Below a laser cutting head, this piece leads beam and gas to the nozzle and carries the contact for its height sensor. Heights count downward from the head's lower face.

- Head: 56 mm square, with a 30 mm bore; an O-ring waits 10 mm inside it. Four M3 threads on a 48 mm circle.
- Nozzle holder: ceramic, with an M12 thread 8 mm long; its shoulder belongs at 96 mm.
- Inside, the holder's live brass sleeve, 8.6 mm across, rises to 71.5 mm and must touch nothing but its contact.
- Contact: an M5 socket from the side, at 75 mm, seated 20 mm off the axis.
- Gas at 6 bar; spatter and heat from below.
- Slim at the tip, to get near folded sheet.
- 200 a year.

Round inside and out, this is a turned piece in 6061, which also carries heat up into the head. A 29.95 mm spigot enters the head by 10 mm and squeezes the O-ring. At 6 bar the gas pushes with 0.6 × 707 mm² = 424 N, about 106 N for each of four M3 screws through a flange 55 mm across and 5 mm thick.

The body is 42 mm outside with a 22 mm bore. The 10 mm wall gives the contact's M5 thread its length, on a small flat spot face, and the bore keeps 6.7 mm from the live sleeve where the contact reaches it. Lower down the bore narrows to 10.2 mm, still 0.8 mm clear of the sleeve, and ends in the M12 thread, 10 mm deep. Over the last 14 mm the outside tapers to 20 mm, to get into corners. Tumbling breaks the edges.

The part in build123d (millimetres):

```python
"""Sensor cone. z points up the beam, and the head's lower face lies at z = -60, so 96 mm below it is z = -156."""

import math
from build123d import *

LEAD = 0.5  # lead-in of seats, spigots and shaft ends
PLAY = 0.05  # clearance of a spigot, off the shaft
PITCH = {3: 0.5, 4: 0.7, 5: 0.8, 6: 1, 8: 1.25, 10: 1.5, 12: 1.75, 16: 2}
CLEAR = {3: 3.4, 4: 4.5, 5: 5.5, 6: 6.6, 8: 9, 10: 11, 12: 13.5, 16: 18}


def ring_of(r, angles, x=0, y=0):
    return [(x + r * math.cos(math.radians(a)), y + r * math.sin(math.radians(a))) for a in angles]


def spaced(r, count, first=0):
    return ring_of(r, [first + 360 * k / count for k in range(count)])


HEAD_SQ, HEAD_X = 56, (-60, 64)
GAS_BORE = 22
COLLIMATOR_FLANGE = 5
COLLIMATOR_SCREWS = spaced(24, 4, 45)
CONE_D = 42
CONE_END = -156
CONE_SPIGOT = 30
CONE_DEPTH = 10
CERAMIC_D = 12
SENSOR_PORT = -135
FAR = Rot(-90, 0, 0)


def at(frame, points, z=0, turn=Location()):
    """Places on a face of that frame."""
    return [frame * Pos(x, y, z) * turn for x, y in points]


def turned(start, outside, inside=None, edge=LEAD):
    """Half section for a revolve about z. Steps are (diameter, up to z), or (from diameter, to diameter, up to z); square outer corners are broken."""
    def side(steps):
        z, points = start, []
        for *d, end in steps:
            points += [(d[0] / 2, z), (d[-1] / 2, end)]
            z = end
        return points
    corners = side(outside) + side(inside or [(0, outside[-1][-1])])[::-1]
    corners = [Vector(*p) for k, p in enumerate(corners) if p != corners[k - 1]]
    corners = [p for k, p in enumerate(corners) if abs((p - corners[k - 1]).cross(corners[(k + 1) % len(corners)] - p).Z) > 1e-9]
    points = []
    for k, p in enumerate(corners):
        a, b = corners[k - 1] - p, corners[(k + 1) % len(corners)] - p
        size = min(edge, 0.3 if min(a.length, b.length) < 2.5 else edge)
        square = abs(a.dot(b)) < 1e-9 and a.cross(b).Z < 0 and p.X > 0 and min(a.length, b.length) >= 0.95
        points += [p + a.normalized() * size, p + b.normalized() * size] if square and edge else [p]
    return Face(Wire.make_polygon([(p.X, 0, p.Y) for p in points]))


def cutter(*steps, lead=0, above=0):
    """A stepped round hole from z = 0 down: (diameter, depth), ...; lead chamfers its mouth."""
    r, z = steps[0][0] / 2, 0
    points = [(0, above), (r + lead, above), (r + lead, 0), (r, -lead)]
    for d, depth in steps:
        points += [(d / 2, z), (d / 2, -depth)] if z else [(d / 2, -depth)]
        z = -depth
    points = [(x, 0, h) for x, h in dict.fromkeys(points + [(0, z)])]
    return Solid.revolve(Face(Wire.make_polygon(points)), 360, Axis.Z)


def cut(places, tool):
    with Locations(*places):
        add(tool, mode=Mode.SUBTRACT)


SENSOR_SEAT = Pos(0, CONE_D / 2 - 1, SENSOR_PORT) * FAR

spigot, top, core = CONE_SPIGOT - PLAY, HEAD_X[0] + CONE_DEPTH, round(CERAMIC_D - PITCH[CERAMIC_D], 1)
with BuildPart() as cone:
    revolve(turned(CONE_END, [(20, CONE_D, CONE_END + 14), (CONE_D, HEAD_X[0] - COLLIMATOR_FLANGE), (HEAD_SQ - 1, HEAD_X[0]), (spigot, top - LEAD), (spigot, spigot - 2 * LEAD, top)],
                   [(CERAMIC_D, CONE_END + 10), (core, CONE_END + 13), (core, GAS_BORE, CONE_END + 16.5), (GAS_BORE, top)], 0), Axis.Z)
    cut(at(Location(), COLLIMATOR_SCREWS, HEAD_X[0]), cutter((CLEAR[3], COLLIMATOR_FLANGE)))
    cut([SENSOR_SEAT * Pos(0, 0, 1)], cutter((10, 1), (5, 12)))

result = cone.part
```
